Design the end of a vacuum nozzle that touches the component. Your datum is the shoulder that lands on the end of the stem, a steel tube of 3.15 outside with a socket of 2.5 H6, 3.7 deep. The tip is fixed there for good.

The rim stands 3.8 mm above the datum. It must seal on a flat 4.5 mm across, with 0.2 mm of error either way, and hold at least 0.4 N at 60 kPa of vacuum. Air needs 1.7 mm clear all the way through.

A spring of 5.4 outside and 4.76 inside pushes up on you at 0.5 above the datum with up to 1.2 N; keep it central. A camera looks straight at the rim, and the bright parts behind you, up to 6 mm across, must not show.

Expect two million picks, 100 N straight on, 30 N sideways at the rim, and a weekly wash. Yearly need: 5,000.

The rim comes first. The 4.5 flat less its error allows 4.1 outside, and 0.4 N needs a bore of 2.9. I take 3.8 and 3.2, which holds 0.48 N and leaves a 0.3 wall. Under 100 N that ring of 3.3 mm² sees 30 MPa.

Two million landings call for a hard edge, so it is 440C, turned, hardened to 56 HRC, with the rim lapped flat. Blackening kills the glare.

The spigot is ground to 2.515 for a press of up to 0.015, and is 3.2 long, so it never bottoms in the socket. Its throat is 1.9: at 2.0 the spigot's wall would fall below 0.3. A 30 N knock bends it at the shoulder with 30 × 3.8/1.05 = 108 MPa.

A collar of 6.5 takes the spring and hides what lies behind. Under it a 4.4 pilot, 0.5 high, centres the coil.

CAD program (build123d, mm):

```python
"""Tip."""

from math import radians, tan
from build123d import *

TIP_PRESS = 0.015  # in the stem; 0.005 at the least
EDGE = 0.1  # broken edges
LEAD, LEAD_ANGLE = 0.3, 20  # lead-in of each fit
LEAD_DROP = LEAD * tan(radians(LEAD_ANGLE))
ROOT_R = 0.2
CUP_D, CUP_BORE, CUP_H, CUP_DEPTH = 3.8, 3.2, 2.3, 1.7
COLLAR_D, COLLAR_T = 6.5, 1
THROAT_D = 1.9  # 2 would leave the spigot's wall under 0.3
PILOT_D, PILOT_H = 4.4, 0.5  # centres the spring
SOCKET_D = 2.5
SPIGOT_D, SPIGOT_L = SOCKET_D + TIP_PRESS, 3.2
COLLAR_TOP = PILOT_H + COLLAR_T
TIP_H = COLLAR_TOP + CUP_H


def corners(sketch, *points):
    """The vertices of a half section that lie at the given (radius, height) points."""
    return [sketch.vertices().sort_by_distance((*point, 0))[0] for point in points]


throat, spigot, pilot, collar = THROAT_D / 2, SPIGOT_D / 2, PILOT_D / 2, COLLAR_D / 2
cup, mouth, floor = CUP_D / 2, CUP_BORE / 2, TIP_H - CUP_DEPTH
collar_edges = (collar, PILOT_H), (collar, COLLAR_TOP)
with BuildPart() as tip:
    with BuildSketch(Plane.XZ) as half:
        Polygon((throat, -SPIGOT_L), (spigot - LEAD_DROP, -SPIGOT_L), (spigot, LEAD - SPIGOT_L),
                (spigot, 0), (pilot, 0), (pilot, PILOT_H), *collar_edges, (cup, COLLAR_TOP),
                (cup, TIP_H), (mouth, TIP_H), (mouth, floor), (throat, floor), align=None)
        fillet(corners(half, (cup, COLLAR_TOP), (pilot, PILOT_H)), ROOT_R)
        chamfer(corners(half, *collar_edges), EDGE)
    revolve(axis=Axis.Z)

result = tip.part
```
